- Carries a servo motor's rotor at 5,000 rpm. Datum: mounting face; plus is toward the load.
- +30 to +4: coupling, 3/8 inch bore, set screw at +21.
- +2.5 to −2.5: lip seal for 10 mm, hosed with water.
- −5 to −13: bearing, 12 mm bore, held both ways; a 12 x 1 retaining ring fits in front.
- −22.75 to −83.25: two end rings and between them, from −26.75 to −79.25, a laminated core. Bores 13.06 mm, bonded; the core has a tab 2.94 mm wide, reaching in to radius 5.46.
- −88.8 to −96.8: bearing, 10 mm bore, pushed forward by a spring.
- −104.3 to −126.3: encoder, 9.53 mm bore, set screws at −124.
- Loads: 4 Nm; 90 N sideways at +21; 65 N inward.
- 5,000 a year.

Water and a rubbing lip meet on the same land, so the steel must resist rust and take hardening: stainless 420. It is turned on centres, hardened under the lip, and ground.

Diameters fall from a 15 mm collar toward both ends, so every part slides on from its own side. Forward come 12, 10 and 9.52 mm; rearward 13.02, 10 and 9.51 mm. The collar locates the front bearing on one face and the rotor on the other. A groove in front of the bearing takes the retaining ring.

Strength is ample. At the rear end of the 10 mm land, 90 N × 23.8 mm gives 22 MPa of bending; 4 Nm in the 9.52 mm end gives 24 MPa of shear, before the flat.

The 3 mm keyway is 1.2 mm deep and open to the rear, so the core's tab slides in. A flat at each end seats a set screw and keeps its burr off the fit; the encoder's second screw bears on the round stub. Ground shoulders have 0.2 mm reliefs.

The part in FreeCAD (millimetres):

```python
"""Shaft."""

import math
import FreeCAD as App
import Part
from FreeCAD import Vector

BELL_LENGTH = 23
HOUSING_AT = BELL_LENGTH
EDGE_BREAK, LEAD_IN = 0.3, 0.5
BELL_SPIGOT_LENGTH = 3.5
STACK_PLAY = 0.25
STACK_AT = HOUSING_AT + BELL_SPIGOT_LENGTH + STACK_PLAY
KEY_WIDTH = 3
KEYWAY_DEPTH = 1.2
BALANCE_THICKNESS = 4
FRONT_BEARING_BORE = 12
FRONT_BEARING_AT = 5
REAR_BEARING_BORE = 10
REAR_BEARING_AT = 88.8
BEARING_WIDTH = 8
JOURNAL_GRIP = 0.005
SHAFT_GROOVE_D = 11.5
SHAFT_GROOVE_WIDTH = 1.1
SEAL_BORE = 10
SHAFT_D, SHAFT_LENGTH = 9.52, 30
FLAT_DEPTH, FLAT_LENGTH = 0.9, 18
SEAL_LAND_START, JOURNAL_AT, COLLAR_D, CORE_SEAT_D = 3, 2.8, 15, 13.02
STUB_D, STUB_AT, STUB_END_AT, STUB_FLAT_DEPTH, STUB_FLAT_LENGTH = 9.51, 97.8, 126.3, 0.6, 6
RELIEF_DEPTH, CENTRE_D = 0.2, 2.5
COLLAR_AT = FRONT_BEARING_AT + BEARING_WIDTH
CORE_SEAT_AT = STACK_AT - BALANCE_THICKNESS


def tan(degrees):
    return math.tan(math.radians(degrees))


def half_section(points):
    """A section of (radius, z) points, to revolve about Z."""
    corners = [Vector(r, 0, z) for r, z in points]
    return Part.Face(Part.makePolygon(corners + corners[:1]))


def shaft_outline():
    """(radius, z) from the output end to the encoder's end; each ground shoulder has a relief."""
    out, land, stub = SHAFT_D / 2, SEAL_BORE / 2, STUB_D / 2
    front, rear = (FRONT_BEARING_BORE + JOURNAL_GRIP) / 2, (REAR_BEARING_BORE + JOURNAL_GRIP) / 2
    collar, seat = COLLAR_D / 2, CORE_SEAT_D / 2

    def groove(r, floor, z):
        return [(r, z), (floor, z), (floor, z - SHAFT_GROOVE_WIDTH), (r, z - SHAFT_GROOVE_WIDTH)]

    return [
        (out - LEAD_IN, SHAFT_LENGTH), (out, SHAFT_LENGTH - LEAD_IN), (out, SEAL_LAND_START + 2 * LEAD_IN), (land, SEAL_LAND_START),
        (land, -JOURNAL_AT), (front - EDGE_BREAK, -JOURNAL_AT), (front, -JOURNAL_AT - EDGE_BREAK),
        *groove(front, SHAFT_GROOVE_D / 2, SHAFT_GROOVE_WIDTH - FRONT_BEARING_AT),
        *groove(front, front - RELIEF_DEPTH, SHAFT_GROOVE_WIDTH - COLLAR_AT)[:3], (collar, -COLLAR_AT), (collar, -CORE_SEAT_AT),
        *groove(seat, seat - RELIEF_DEPTH, -CORE_SEAT_AT)[1:], (seat, LEAD_IN - REAR_BEARING_AT), (seat - LEAD_IN, -REAR_BEARING_AT),
        *groove(rear, rear - RELIEF_DEPTH, -REAR_BEARING_AT)[1:], (rear, 2 * LEAD_IN - STUB_AT), (stub, -STUB_AT),
        (stub, LEAD_IN - STUB_END_AT), (stub - LEAD_IN, -STUB_END_AT)]


centre = CENTRE_D / 2 / tan(30)
section = half_section([(0, SHAFT_LENGTH - centre), (CENTRE_D / 2, SHAFT_LENGTH), *shaft_outline(), (CENTRE_D / 2, -STUB_END_AT), (0, centre - STUB_END_AT)])
shaft = section.revolve(Vector(0, 0, 0), Vector(0, 0, 1), 360)

# Keyway for the core's tab, open to the rear
half_key = KEY_WIDTH / 2
key_floor = CORE_SEAT_D / 2 - KEYWAY_DEPTH
front_left = Vector(-half_key, key_floor, -STACK_AT)
front_tip = Vector(0, key_floor, half_key - STACK_AT)
front_right = Vector(half_key, key_floor, -STACK_AT)
rear_right = Vector(half_key, key_floor, -REAR_BEARING_AT - half_key)
rear_left = Vector(-half_key, key_floor, -REAR_BEARING_AT - half_key)
keyway = Part.Wire([
    Part.Arc(front_left, front_tip, front_right).toShape(),
    Part.LineSegment(front_right, rear_right).toShape(),
    Part.LineSegment(rear_right, rear_left).toShape(),
    Part.LineSegment(rear_left, front_left).toShape()])
shaft = shaft.cut(Part.Face(keyway).extrude(Vector(0, KEY_WIDTH, 0)))

# Flats for a coupling's and the encoder's set screws
shaft = shaft.cut(Part.makeBox(SHAFT_D, SHAFT_D, FLAT_LENGTH,
                               Vector(-SHAFT_D / 2, SHAFT_D / 2 - FLAT_DEPTH, SHAFT_LENGTH - FLAT_LENGTH)))
shaft = shaft.cut(Part.makeBox(STUB_D, STUB_D, STUB_FLAT_LENGTH,
                               Vector(-STUB_D / 2, STUB_D / 2 - STUB_FLAT_DEPTH, -STUB_END_AT)))

result = shaft
Part.show(result)
```
